We need a large flat anvil for a Rockwell tester, 1,000 a year. Parts of up to 20 kg stand on it, sometimes off centre, and operators centre them by eye under the indenter.

The datum is the top face of the lifting screw, a flat ring from 21 to 30 mm across, round a 20 H7 socket 27 mm deep. The anvil lifts out by hand.

At the top of its travel this face is 19 mm below the indenter's tip. Even the thinnest sheet must lift the indenter by 0.6 mm, but a bare anvil must stay short of the indenter's stop at 1.3 mm. At the bottom the face is 100 mm below the tip, and 70 mm parts must fit. With the dust sleeves removed, it sinks 3 mm into a 39 mm bore.

An overwound handwheel presses 1.6 kN on the middle. ASTM E18 asks for at least 58 HRC. The bench is oily and dusty.

The height follows from the travel. To lift the indenter by 0.6 mm, yet stay under 1.3 mm, the anvil must stand between 19.6 and 20.3 mm high. At 20 mm it leaves 80 mm for parts.

The plate is 147 mm across and 8.5 mm thick. With 200 N at the rim, a strip only as wide as the 46 mm boss would see 200 × 50.5 / (46 × 8.5² / 6) = 18 MPa. The boss tapers to 36 mm at the seat. It is 38.6 mm across 3 mm higher, so it enters the 39 mm bore.

A relief at the stem's root lets the shoulder sit flat. Four vee rings, 30 mm apart in diameter, help to centre parts.

Cut from solid bar, 764 cm³ would become 168 cm³, so it is forged. 100Cr6 is hardened to 61 HRC and blackened. Grinding then removes the quench's bow from the face and leaves the rings black on bright steel.

CAD program (CadQuery, mm):

```python
"""Anvil. The large flat anvil, with rings to centre the specimen by; over 58 HRC, as ASTM E18 asks."""

from math import sqrt
import cadquery as cq

RUN = 0.04
BREAK = 0.5
UNDERCUT = 2
ANVIL_D = 147
ANVIL_T = 8.5
ANVIL_H = 20
ANVIL_BOSS_D = (46, 36)
ANVIL_BLEND = 8
ANVIL_RINGS, ANVIL_RING_STEP, ANVIL_RING_W = 4, 15, 1
STEM_D = 20
STEM_L = 25

stem, rim, under = (STEM_D - RUN) / 2, ANVIL_D / 2, ANVIL_H - ANVIL_T

# A round relief in the stem, under the shoulder
relief = UNDERCUT / 2
root = STEM_D / 2 - BREAK + relief
relief_start = -relief - sqrt(relief**2 - (root - stem) ** 2)

anvil = (
    cq.Workplane("XZ")
    .moveTo(0, -STEM_L)
    .lineTo(stem - 1, -STEM_L)
    .lineTo(stem, 1 - STEM_L)
    .lineTo(stem, relief_start)
    .threePointArc((root - relief, -relief), (root, 0))
    .lineTo(ANVIL_BOSS_D[1] / 2, 0)
    .lineTo(ANVIL_BOSS_D[0] / 2, under)
    .lineTo(rim, under)
    .lineTo(rim, ANVIL_H)
    .lineTo(0, ANVIL_H)
    .close()
    .revolve(360, (0, 0), (0, 1))
)

# The blend of boss and plate, then both edges of the rim
anvil = anvil.edges(cq.selectors.RadiusNthSelector(-2)).fillet(ANVIL_BLEND)
anvil = anvil.edges(cq.selectors.RadiusNthSelector(-1)).fillet(1)

for k in range(1, ANVIL_RINGS + 1):
    middle = k * ANVIL_RING_STEP
    ring = (
        cq.Workplane("XZ")
        .polyline([
            (middle - ANVIL_RING_W / 2, ANVIL_H),
            (middle, ANVIL_H - ANVIL_RING_W / 2),
            (middle + ANVIL_RING_W / 2, ANVIL_H),
        ])
        .close()
        .revolve(360, (0, 0), (0, 1))
    )
    anvil = anvil.cut(ring)

result = anvil
```
